The 48 V switchgear of a rover is to be fitted out on the bench and lowered into the hull as one unit. This part carries it. Places are (across, along) in mm from its middle.

- Free floor: 340 across and 120 along, between a motor at −67 and a welded seam at 53.
- Way in from above: 292 across, between the axles' ends and between the screw pads of the hull's top frame. A strap of that frame lies over the floor from the motor to −22 along.
- Floor studs, M6: (±132, ±14).
- Units, each with two M4 fixings in line across the rover:
  - busbar at (0, −30), 88 apart
  - contactor at (0, 20), 62 apart
  - main fuse at (80, 30), 70 apart
  - small fuse at (78, −4), 48 apart
  - resistor at (−78, 30), 44 apart
- Together they weigh under 0.5 kg. The widest reach 42 from the middle line.
- It lies flat on the floor, so nothing may stick out below.
- Dry, with vibration. 50 a year.

Half a kilogram asks little of the metal. What matters is that the tray stays flat while it is wired and carried, so I use 2 mm 5052-H32 with a 16 mm lip folded up along each long edge. It is laser-cut, which puts all the holes in place in one pass.

The tray is 286 mm across the rover and 100 mm along it, inside the free floor. It passes the 292 mm way in with 3 mm to spare at each end. The strap covers 28 mm of its place, so it comes down 32 mm farther from the motor, slides back under the strap above the studs' tips, and then drops over them. Between the lips there are 96 mm, so the widest units, at 42 mm, keep 6 mm clear.

Ten 4 mm holes take press-in M4 studs. Their heads finish flush underneath, so the tray lies flat, and each unit goes on from above with nobody holding a screw from below.

Four 7 mm holes drop over the floor's M6 studs. They lie beyond the units at both ends, where a socket can reach the nuts with everything fitted.

The model, in CadQuery:

```python
"""Power tray."""

import cadquery as cq

PANEL_T = 2  # the sheet's thickness
TRAY = (286, 100, 16)
TRAY_STUDS = [(x, y) for x in (-132, 132) for y in (-14, 14)]
BUSBAR_AT, CONTACTOR_AT, FUSE_AT, BRANCH_FUSE_AT, RESISTOR_AT = (0, -30), (0, 20), (80, 30), (78, -4), (-78, 30)  # on the power tray
BUSBAR_FEET, CONTACTOR_FEET, FUSE_FEET, BRANCH_FUSE_FEET, RESISTOR_FEET = 44, 31, 35, 24, 22  # half the pitch of their studs
CLEAR = {3: 3.4, 4: 4.5, 5: 5.5, 6: 6.6, 8: 9, 10: 11}

POWER_STUDS = [(x + way * half, y) for (x, y), half in ((BUSBAR_AT, BUSBAR_FEET), (CONTACTOR_AT, CONTACTOR_FEET), (FUSE_AT, FUSE_FEET), (BRANCH_FUSE_AT, BRANCH_FUSE_FEET), (RESISTOR_AT, RESISTOR_FEET)) for way in (-1, 1)]
length, width, height = TRAY
holes = [(CLEAR[6] + 0.4, TRAY_STUDS), (4, POWER_STUDS)]

inside = (
    cq.Workplane("XY", origin=(0, 0, PANEL_T))
    .box(length, width - 2 * PANEL_T, height - PANEL_T, centered=(True, True, False))
    .edges("|X and <Z")
    .fillet(PANEL_T)
)
tray = (
    cq.Workplane("XY")
    .box(length, width, height, centered=(True, True, False))
    .edges("|X and <Z")
    .fillet(2 * PANEL_T)
    .cut(inside)
)
for diameter, places in holes:
    tray = tray.cut(cq.Workplane("XY").pushPoints(places).circle(diameter / 2).extrude(PANEL_T))

result = tray
```
